We need the steering pivot for a driven wheel on an outdoor robot, 200 a year. Measure upwards from the top of the wheel fork's crown, a 6 mm plate with a 24 mm centre hole and four M6 clearance holes on a 24 × 44 mm rectangle. The pivot runs in a 35 mm shaft seal (13 to 20 mm up) and two 30 × 55 × 13 bearings that start at 44 and 94 mm, with a sleeve between their inner rings. It carries a gear of 30 mm bore from 23 to 44 mm with an 8 × 7 × 18 key, a self-locking KM6 locknut from 107 mm, and an encoder ring of 20 mm bore from 125 to 137 mm. Two fixed 12 mm stop posts hang 42 mm from the axis, down to 3 mm. The wheel's lead, with its 12 mm plug, must pass through the middle. Loads are 30 N m of steering torque, 1,300 N upwards, and 500 N sideways at the ground, 228 mm below the crown.

The plug sets the bore at 13 mm, and the bearings set the outside at 30 mm, so I check what remains. At the keyway's upper end the side load makes 500 × 0.2715 = 136 N m. The slotted section has about 2,100 mm³, which gives 65 MPa. C45 carries that easily, even with the slot's notch effect.

It is turned in one piece with its flange. The 64 mm flange is 10 mm thick, takes the four M6 threads, and passes the stop posts with 4 mm to spare. A short 23.7 mm spigot centres it in the crown. Above the flange the diameter drops from the 35 mm seal land to the 30.01 mm bearing seat. That step is the shoulder against which the locknut clamps gear, bearings and sleeve. Land and seat are ground, the first for the lip and the second for the fit. The seal comes on from above, and the land's chamfer narrows only to 34.2 mm, where a 35 mm lip wants about 32 mm, or the edge may cut it. A chamfer down to 32 mm would leave the gear a shoulder only 1 mm high, less the chamfer of its own bore. So I keep the shoulder, and the seal is pushed on over a greased, polished steel sleeve. This slips over the bearing seat with a bore of 30.1 mm, stands on the shoulder, and widens from 31.5 mm at its top to 34.4 mm at its foot, which covers the edge. One sleeve serves all the pivots, and whoever changes a seal later needs one too. A 27.6 mm relief separates the seat from the M30 × 1.5 thread, and the top is turned to 19.96 mm for the encoder ring.

The model, in CadQuery:

```python
"""Kingpin."""

import cadquery as cq


def square(x, y, at=(0, 0)):
    return [(at[0] + a * x, at[1] + b * y) for a in (1, -1) for b in (1, -1)]


LEAD = 0.5  # lead-in chamfers
CROWN_Z = 228
FORK_SCREWS = square(12, 22)
KINGPIN_D, KINGPIN_SEAT, KINGPIN_BORE, KINGPIN_END, SPIGOT_D, FLANGE_D, FLANGE_T = 30, 30.01, 13, 20, 24, 64, 10  # the seat is k6
SEAL = (35, 52, 7)  # DIN 3760
KINGPIN_BEARING, BEARING_Z = (30, 55, 13), (272, 322)  # 7006, back to back, in grease
NUT_Z = BEARING_Z[1] + KINGPIN_BEARING[2]
RELIEF, RELIEF_D, THREAD_END, KINGPIN_TOP = (NUT_Z - 4 - CROWN_Z, NUT_Z - 1 - CROWN_Z), 27.6, NUT_Z + 9 - CROWN_Z, 139
GEAR_Z = 251
GEAR_LENGTH = BEARING_Z[0] - GEAR_Z
KEY = (8, 7, 18)
KEY_DEPTH = 4
KEY_Z = GEAR_Z + GEAR_LENGTH / 2 + 1


def turned(profile):
    """Revolves points (diameter, z) about z."""
    return cq.Workplane("XZ").polyline([(d / 2, z) for d, z in profile]).close().revolve(360, (0, 0), (0, 1))


def kingpin_profile():
    spigot, end, shoulder = SPIGOT_D - 0.3, KINGPIN_END - 0.04, GEAR_Z - CROWN_Z
    return [
        (KINGPIN_BORE + 4, -4), (spigot - 1, -4), (spigot, -3.5), (spigot, 0), (FLANGE_D - 1, 0), (FLANGE_D, LEAD), (FLANGE_D, FLANGE_T - LEAD), (FLANGE_D - 1, FLANGE_T),
        (SEAL[0], FLANGE_T), (SEAL[0], shoulder - 1), (SEAL[0] - 0.8, shoulder), (KINGPIN_SEAT, shoulder), (KINGPIN_SEAT, RELIEF[0] - 1), (KINGPIN_D - 0.6, RELIEF[0]),  # the seal goes on over a tapered sleeve that stands on the shoulder
        (RELIEF_D, RELIEF[0]), (RELIEF_D, RELIEF[1]), (KINGPIN_D, RELIEF[1]), (KINGPIN_D, THREAD_END - 1.2), (RELIEF_D, THREAD_END),
        (end, THREAD_END), (end, KINGPIN_TOP - LEAD), (end - 1, KINGPIN_TOP), (KINGPIN_BORE + 2, KINGPIN_TOP), (KINGPIN_BORE, KINGPIN_TOP - 1), (KINGPIN_BORE, -2),
    ]


keyway = (
    cq.Workplane("YZ", origin=(KINGPIN_D / 2 - KEY_DEPTH, 0, KEY_Z - CROWN_Z))
    .slot2D(KEY[2], KEY[0], 90)
    .extrude(KEY[1])
)
screw_holes = cq.Workplane("XY").pushPoints(FORK_SCREWS).circle(6 / 2).extrude(FLANGE_T)

result = turned(kingpin_profile()).cut(keyway).cut(screw_holes)
```
